We need the side plate of a portable robot base: two per base, 3,000 a year. It joins two switchable magnets to the deck that carries the arm.

Datum: table top z = 0, middle of the base x = 0.
- Magnets: 70 mm wide, centred at x = ±147, standing on z = 0. Each takes M8 screws at ±25 mm from its centre, at z = 15 and 42. Only the magnets may touch the table.
- Deck: 200 mm long, resting through a 1 mm insulating strip on z = 114. Its M6 screws come down at x = ±55 and ±85, 7.5 mm outside the magnets' faces, and end at z = 80. Their heads seat at z = 125. Plastic bushes in that joint settle with time, and each screw must keep its 9 kN.
- Hand levers sweep above z = 100 beyond x = ±135.

The arm's tilt pulls one plate up with 1.7 kN. Spatter and grinding dust are normal. Length is limited to 400 mm.

The plate is flat and its load is small, so I cut it by laser from 15 mm 6061-T6. Only the top edge needs a true face, and that is milled. The screws decide the thickness: a 6.6 mm hole down the edge leaves 4.2 mm on each side.

Each deck hole is plain for the first 20 mm and threaded M6 below that. The screw then has 31 mm of free length, which stretches by about 0.06 mm at 9 kN, so a little settling of the plastic doesn't slacken it. It still has 14 mm of thread.

The lower edge lies at z = 1, which leaves the magnets alone on the table. The outline is 368 mm long, 12 mm past the outer M8 holes. It drops from the deck's ends to low ears, well under the levers. A vee notch between the magnets takes off about 0.1 kg.

CAD program (CadQuery, mm):

```python
"""Base cheek."""

import cadquery as cq

THREAD_PITCH = {2: 0.4, 3: 0.5, 4: 0.7, 5: 0.8, 6: 1, 8: 1.25}
CLEARANCE = {3: 3.4, 4: 4.5, 5: 5.5, 6: 6.6, 8: 9}
BASE_HEIGHT, DECK_LENGTH, DECK_THICK = 130, 200, 15
CHEEK_THICK = 15
CHEEK_LENGTH, CHEEK_EAR, CHEEK_SHOULDER, VEE_WIDTH, VEE_HIGH = 368, 58, 140, 110, 45
STRIP_THICK = 1
CHEEK_HIGH = BASE_HEIGHT - DECK_THICK - STRIP_THICK
DECK_SCREWS = (-85, -55, 55, 85)
DECK_SHANK = 20
DECK_THREAD = 16
MAGNET_X = 147
MAGNET_SCREWS = [(x, z) for x in (-25, 25) for z in (15, 42)]


def tap_drill_depth(d, depth):
    return depth + 2 * THREAD_PITCH[d]


def cheek_outline():
    """The corners in the XZ plane. A corner is (x, z); a third number is its radius."""
    right = [
        (VEE_WIDTH / 2, 1, 4),
        (CHEEK_LENGTH / 2, 1, 4),
        (CHEEK_LENGTH / 2, CHEEK_EAR, 6),
        (CHEEK_SHOULDER, CHEEK_EAR + 8, 12),
        (DECK_LENGTH / 2, CHEEK_HIGH),
    ]
    return [(0, VEE_HIGH, 12), *right, *[(-c[0], *c[1:]) for c in right[::-1]]]


CHEEK_HOLES = [(side * MAGNET_X + x, z) for side in (1, -1) for x, z in MAGNET_SCREWS]


def make_base_cheek():
    corners = cheek_outline()
    cheek = (
        cq.Workplane("XZ")
        .polyline([c[:2] for c in corners])
        .close()
        .extrude(CHEEK_THICK / 2, both=True)
    )
    for x, z, radius in (c for c in corners if len(c) == 3):
        cheek = cheek.edges(cq.selectors.NearestToPointSelector((x, 0, z))).fillet(radius)

    cheek = (
        cheek.copyWorkplane(cq.Workplane("XZ", origin=(0, -CHEEK_THICK / 2, 0)))
        .pushPoints(CHEEK_HOLES)
        .hole(CLEARANCE[8])
    )

    deck_screws = [(x, 0) for x in DECK_SCREWS]
    thread_end = DECK_SHANK + DECK_THREAD
    return (
        cheek.copyWorkplane(cq.Workplane("XY", origin=(0, 0, CHEEK_HIGH)))
        .pushPoints(deck_screws)
        .hole(CLEARANCE[6], DECK_SHANK)
        .pushPoints(deck_screws)
        .hole(6, thread_end)
        .pushPoints(deck_screws)
        .hole(6 - THREAD_PITCH[6], tap_drill_depth(6, thread_end))
    )


result = make_base_cheek()
```
